In the fork of an industrial arm's wrist, one cheek holds a bearing for the swinging wrist. Design the piece that mounts this bearing in the cheek. It goes in from outside, after the wrist is in place. Sizes count outward from the fork's middle.

- Cheek: 58 mm H7 bore, seat face at 40 mm in a 74.6 mm recess; six M3 threads on 66 mm, the first 30° from forward.
- Bearing: 25 × 37 × 7 mm, from 36 mm. The inner ring is fixed, so the outer ring must float, under a wave washer needing 1.5 mm.
- The wrist's side turns at 32 mm.
- A belt pulley turns outside, from 46.5 mm, and its belt crosses the screw circle.
- A 4 mm gauge pin must reach the cheek 33 mm behind the axis.
- Radial load up to 900 N; 1,200 a year.

The cap fills the gap between a 37 mm bearing and a 58 mm bore, and has to fit between a turning wrist and a turning pulley. I turn it from 6061; the light load needs no steel. Spigot and bearing seat are cut in one chucking, so that the wrist's axis stays true.

The 57.96 mm spigot starts at 34 mm, 2 mm from the wrist. The 74 mm flange is 6 mm thick and ends at 46 mm, 0.5 mm short of the pulley. The six screw heads are sunk 3 mm to lie flush under the belt.

The seat is 37.01 mm, which lets the outer ring slide. It runs to 44.5 mm, and the last 1.5 mm narrows to 31 mm to back the wave washer.

The gauge pin passes a 4.5 mm hole midway between two screws. It is loose on purpose: the cheek locates the pin, not the cap.

CAD program (build123d, mm):

```python
"""Bearing cap."""

import math
from collections import namedtuple
from build123d import *

def polar(r, angle, centre=(0, 0)):
    return centre[0] + r * math.cos(math.radians(angle)), centre[1] + r * math.sin(math.radians(angle))


def ring(pcd, count, start=0, centre=(0, 0)):
    return [polar(pcd / 2, start + 360 * k / count, centre) for k in range(count)]


FORK_HALF = 33
PITCH = {2: 0.4, 3: 0.5, 4: 0.7, 5: 0.8, 6: 1, 8: 1.25}
CLEAR = {2: 2.4, 3: 3.4, 4: 4.5, 5: 5.5, 6: 6.6}
FIT = 0.04  # a pilot is this much under its seat
TIGHT = 0.01  # interference of a bearing's fast ring, and play of its floating one
LEAD_IN = 0.5
Cup = namedtuple("Cup", "flange flange_z pcd own_screws sunk body length hub hub_pcd hub_screw cup pins pin_long")
SIZE_17 = Cup(74, (-25, -19), 66, 0, 3, 58, 25, 48, 29, 4, 44, 2, 10)  # the reducer in the other cheek; the cap takes its flange, spigot and screw circle from it
CUP_SCREWS = 6
J5_FACE_Y = 21
WAVE_GAP = 1.5
FORK_BEARING = (25, 37, 7)
FORK_BEARING_Y = 36
CHEEK_SEAT_Y = J5_FACE_Y - SIZE_17.flange_z[1]
GAUGE = 4
GAUGE_PIN = (-SIZE_17.pcd / 2, 0)
X, Y, Z = Vector(1, 0, 0), Vector(0, 1, 0), Vector(0, 0, 1)
CUT = Mode.SUBTRACT


def level(z):
    """A plane for sketches in x and y."""
    return Plane.XY.offset(z)


def side(y):
    """A plane for sketches in x and z."""
    return Plane.XZ.offset(-y)


def across(x):
    """A plane for sketches in y and z."""
    return Plane.YZ.offset(x)


def outline(points, plane=Plane.XY):
    """A sketch through corners (u, v) or (u, v, radius)."""
    with BuildSketch() as sketch:
        add(Face(Wire.make_polygon([p[:2] for p in points])))
        for u, v, radius in (p for p in points if len(p) == 3):
            fillet(sketch.vertices().sort_by_distance((u, v, 0))[0], radius)
    return plane * sketch.face()


def turned(profile, plane=Plane.XY, mode=Mode.ADD):
    """Revolves corners (radius, height) about the plane's normal."""
    upright = Plane(plane.origin, x_dir=plane.x_dir, z_dir=-plane.y_dir)
    revolve(outline(profile, upright), Axis(plane.origin, plane.z_dir), mode=mode)


Feature = namedtuple("Feature", "kind name up at points d depth over core", defaults=(0, 0, 0))
WAYS = {"+X": X, "-X": -X, "+Y": Y, "-Y": -Y, "+Z": Z, "-Z": -Z}
POINT = math.tan(math.radians(20))  # a 140 degree drill's point, over its radius
RUN_OUT = 3  # pitches of plain hole under a blind thread


def mouth(up, at, point):
    u, v = point
    return Plane({"X": (at, u, v), "Y": (u, at, v), "Z": (u, v, at)}[up[1]], x_dir=Y if up[1] == "X" else X, z_dir=WAYS[up])


def hole_profile(f):
    r = f.d / 2
    if f.kind == "tap":
        pilot, floor = (f.d - PITCH[f.d]) / 2, -f.depth - RUN_OUT * PITCH[f.d]
        return [(0, f.over), (r, f.over), (r, -f.depth), (pilot, -f.depth), (pilot, floor), (0, floor - pilot * POINT)]
    if f.kind == "ream":
        return [(0, f.over), (r, f.over), (r, -f.depth), (r - 0.1, -f.depth), (r - 0.1, -f.depth - 1), (0, -f.depth - 1 - (r - 0.1) * POINT)]
    if f.kind == "blind":
        return [(0, f.over), (r, f.over), (r, -f.depth), (0, -f.depth - r * POINT)]
    if f.kind == "seat":
        return [(0, 0), (r + LEAD_IN, 0), (r, -LEAD_IN), (r, -f.depth), (0, -f.depth)]
    inner = f.core / 2 if f.kind == "rebate" else 0
    return [(inner, f.over), (r, f.over), (r, -f.depth), (inner, -f.depth)]


def cutter(f):
    with BuildPart() as tool:
        turned(hole_profile(f))
    return tool.part


def groove_sketch(points, wide):
    """A round-ended groove from one point to another, or along an arc through three."""
    with BuildSketch() as sketch:
        SlotArc(Edge.make_three_point_arc(*points) if len(points) == 3 else Edge.make_line(*points), wide)
    return sketch.face()


def machine(features):
    for f in features:
        way = WAYS[f.up]
        plane = {"X": across, "Y": side, "Z": level}[f.up[1]](f.at + f.over * sum(way))
        if f.kind == "flat":
            extrude(outline(f.points, plane), f.over, dir=-way, mode=CUT)
        elif f.kind in ("groove", "notch"):
            extrude(plane * groove_sketch(f.points, f.d), f.over + f.depth, dir=-way, mode=CUT)
        else:
            tool = cutter(f)
            with Locations([mouth(f.up, f.at, p) for p in f.points]):
                add(tool, mode=CUT)


CHEEK_SCREWS = ring(SIZE_17.pcd, CUP_SCREWS, 30)
Turned = namedtuple("Turned", "outside inside features", defaults=((),))


def stepped(steps, start, bore=False):
    """Corners of a row of (diameter, z of its end), with a lead-in at both ends."""
    points, z = [], start
    for d, end in steps:
        points += [(d, z), (d, end)]
        z = end
    less = 2 * LEAD_IN * (-1 if bore else 1)
    (d0, z0), (d1, z1) = points[0], points[-1]
    return [(d0 - less, z0), (d0, z0 + LEAD_IN), *points[1:-1], (d1, z1 - LEAD_IN), (d1 - less, z1)]


CAP_FACE_Y = J5_FACE_Y + SIZE_17.length
BEARING_CAP = Turned(
    stepped([(SIZE_17.body - FIT, CHEEK_SEAT_Y), (SIZE_17.flange, CAP_FACE_Y)], FORK_HALF + 1),
    stepped([(FORK_BEARING[1] + TIGHT, FORK_BEARING_Y + FORK_BEARING[2] + WAVE_GAP), (FORK_BEARING[1] - 6, CAP_FACE_Y)], FORK_HALF + 1, True),
    [Feature("counterbore", "screw heads", "+Z", CAP_FACE_Y, CHEEK_SCREWS, 6, SIZE_17.sunk), Feature("drill", "screws", "+Z", CAP_FACE_Y - SIZE_17.sunk, CHEEK_SCREWS, CLEAR[3], 3),
     Feature("drill", "gauge pin", "+Z", CAP_FACE_Y, [GAUGE_PIN], CLEAR[GAUGE], CAP_FACE_Y - CHEEK_SEAT_Y)])
spec = BEARING_CAP

inside = spec.inside or [(0, spec.outside[0][1]), (0, spec.outside[-1][1])]
with BuildPart() as piece:
    turned([(d / 2, z) for d, z in spec.outside + inside[::-1]])
    machine(spec.features)

result = piece.part
```
